Under the hub of a camera drone run two parallel payload rails, 155 mm apart. Customers' payloads clamp to them, so the outside is fixed: round, 10 mm. This note is for one rail; the year's need is 100.

Positions are along the rail from the hub's centre, forward positive. Rubber-lined hangers carry it at +46 and −46 mm; the linings reach 4 mm to each side. Clamps 6 mm wide, reamed 10.1 mm, grip it at −62, −26, +24 and +38 mm, and it has to slide through all of them at assembly. An end stop, with a plug of at most 7.8 mm, is bonded into the front end and bears on the front lining.

Each rail carries 1.1 kg centred at −42 mm and 0.45 kg centred at about +80 mm, through 3 g landings.

The clamps fix the outside at 10 mm, so wall, alloy and length are mine to settle. The front mass overhangs most: 0.45 × 9.81 × 3 = 13 N, 34 mm ahead of the front hanger. Shared over the 92 mm between hangers, that bends the rail by less than 0.5 N m.

A tube with a 1 mm wall has a section modulus of 58 mm³, so the stress stays under 9 MPa. 6061 is ample. The wall is there to resist the clamps' pinch, and it leaves an 8 mm bore for the stop's plug.

The rail runs from −67 to +50 mm, 117 mm in all. At the back it stands 2 mm out of the last clamp. At the front it ends level with the hanger's lining, so that the stop bears on the rubber. It is a plain sawn length without holes, because anything drilled or raised would catch in the reamed clamps.

CAD program (FreeCAD, mm):

```python
"""Rail, drawn along Z from its back end: z = 0 is 67 mm behind the hub's centre, and +Z points forward."""

import FreeCAD as App
import Part
from FreeCAD import Vector

RAIL_D = 10
RAIL_WALL = 1
RAIL_X = (-67, 50)

d = RAIL_D
wall = RAIL_WALL
length = RAIL_X[1] - RAIL_X[0]

pipe = Part.makeCylinder(d / 2, length)
pipe = pipe.cut(Part.makeCylinder(d / 2 - wall, length))

result = pipe
Part.show(result)
```
